A cylindrical copper screen is buried in resin at 36 kV. Its cut rims are only 0.6 mm thick and would concentrate the field, so each needs a smooth edge.

- The screen's mean diameter is 188 mm. The piece sits on the rim and is soldered to it all round.
- Three upright wires pass inside the lower rim; their outer sides are at 91.5 mm from the axis. Don't touch them.
- The resin's outer surface is at a radius of 118 mm. Keep at least 20 mm of resin there.
- It is cast in at up to 160 °C and carries no load current.
- Two per screen, 12,000 a year.

A round wire hoop is the simplest smooth edge. I bend it from 4 mm copper wire on the screen's own mean diameter, 188 mm, so that the sheet's rim meets the middle of the wire.

The wire swaps an edge of 0.3 mm radius for one of 2 mm. Thicker would be smoother still, but 5 mm wire would reach in to 91.5 mm and touch the upright wires. With 4 mm the hoop's inside is at 92 mm, which leaves 0.5 mm. Outside, it reaches 96 mm and keeps 22 mm of resin.

Copper matches the screen in expansion and takes the same solder. Both rims get the same hoop.

The model, in build123d:

```python
"""Screen ring."""

from build123d import *
from build123d.topology import SkipClean

SCREEN_R = 94
MESH_COLUMNS = 48
HOOP_ARCS = 3 * MESH_COLUMNS  # arcs round the screen and its rings; their butt seams are drawn shut
WIRE_D = 4
section = Circle(WIRE_D / 2)

with BuildPart() as arc:
    revolve((Plane.XZ * Pos(SCREEN_R, 0) * section).faces(), Axis.Z, 360 / HOOP_ARCS)
with SkipClean(), BuildPart() as rolled:
    with Locations([Rot(0, 0, 360 * i / HOOP_ARCS) for i in range(HOOP_ARCS)]):
        add(arc.part, clean=False)

result = rolled.part
```
